Several pivots and a cross bar on a robot arm need an end cap, each drawn up by one M10 countersunk screw into the shaft's end. One cap should fit all seven places.

- Four rod pivots: the cap clamps a bearing's inner ring, 25 bore and 33.6 outside. The 25 pin ends 0.2 short of the ring's face. The cap sits in a bore of 46, 7 deep, and must not touch the outer ring.
- Two ends of a 35 bar: each end lies 2 below the floor of a counterbore, 48 across and 10 deep.
- One spring-strut eye: the cap seats on a 25 journal and keeps a bush of 32 outside diameter from sliding off, without clamping it.
- The screw head must not stick out.
- 1,400 a year.

A stepped disc covers all three cases. The spigot is 32 across and 2 high. At the rod pivots it is smaller than the 33.6 inner ring, so it clamps that ring alone and holds the rest of the cap 2 off the outer ring. At the cross bar the same 2 mm reaches the bar's end just as the disc lands on the counterbore's floor. At the strut it sits on the journal and covers the bush's edge.

The disc is 45 across, which enters the 46 bore with 0.5 all round and also shields the bearing. At 8 thick in all, the cap takes the whole countersink, 5.8 deep, and the head lies flush.

It is turned from C45 bar in two chuckings.

The part in OpenSCAD (millimetres):

```openscad
// Pin cap.

$fn = 96;

COUNTERSINK = 22.6;  // for an ISO 10642 M10
LIGHT_PIN = [60, 32, 46];

spigot = LIGHT_PIN[1];
spigot_l = 2;
outside = 45;
top = 8;
hole = 11;
edge = 0.3;      // chamfer on the spigot and the clamping face
top_edge = 0.5;  // chamfer around the top


// A cap that clamps the bearings on an overhung pin.
module pin_cap() {
    rotate_extrude()
        polygon([
            [spigot / 2 - edge, 0],
            [spigot / 2, edge],
            [spigot / 2, spigot_l],
            [outside / 2 - edge, spigot_l],
            [outside / 2, spigot_l + edge],
            [outside / 2, top - top_edge],
            [outside / 2 - top_edge, top],
            [COUNTERSINK / 2, top],
            [hole / 2, top - 5.8],
            [hole / 2, 0]
        ]);
}

pin_cap();
```
